- The middle bearing strip of a load rack's rear slope, which falls at 30 degrees.
- Distances run down the slope from the ridge, along the strip's underside.
- Supports: a 20 mm square tube from 0 to 19 mm, and the rounded corner of another tube at 316 mm.
- It carries an upright toe 20 mm wide and 22 mm high, at 286 mm. The load pushes the toe downhill with up to 200 N.
- Two side rails normally share the weight, and their shelves are 3 mm thick; the strip's top must be level with them. A narrow 20 kg load may still lie on the strip alone, spread along it: 173 N square to the slope.
- Hands meet its edges. The shop's tumbler takes 300 mm at most.
- Outdoor use, 500 a year.

Three millimetres is fixed by the rails' shelves, so width and steel grade must carry the narrow load. The supports are 297 mm apart, and 173 N spread from the upper one down to the toe bends the strip by 7.0 N m. A 20 mm width has a section modulus of 30 mm³, which gives 233 MPa. S235 would be at its yield; S355 leaves a factor of 1.5.

The same 20 mm matches the toe, which can be welded across the full width. The toe's own push bends the strip the other way in mid-span, so it does not add to that figure.

The strip is a plain laser-cut flat, 322 mm long, and ends 6 mm past the lower tube's contact to leave room for the weld. It is too long to tumble, so its edges are brushed by hand to a 0.3 mm break.

The model, in build123d:

```python
"""Rear stringer. Middle strip of the rear slope; x runs along the slope from the strip's middle, 161 from the ridge, and z = 0 is its underside."""

from build123d import *

EDGE_BREAK = 0.3
PLATE_T = 3
STRINGER_W = 20
REAR_STRINGER_L = 322


def plate(width, length, t, holes=(), d=0, corner=2):
    with BuildPart() as flat:
        with BuildSketch():
            RectangleRounded(width, length, corner)
            if holes:
                with Locations(*holes):
                    Circle(d / 2, mode=Mode.SUBTRACT)
        extrude(amount=t)
    return flat.part


def rear_stringer_blank():
    return plate(REAR_STRINGER_L, STRINGER_W, PLATE_T, corner=1)


blank = rear_stringer_blank()
t = PLATE_T
free = lambda side: True

with BuildPart() as piece:
    add(blank)
    rims = [side for face in faces() if 2 * face.area > (t + 0.02) * sum(side.length for side in face.edges()) for side in face.edges()]
    chamfer([side for side in rims if rims.count(side) == 1 and free(side)], EDGE_BREAK)

result = piece.part
```
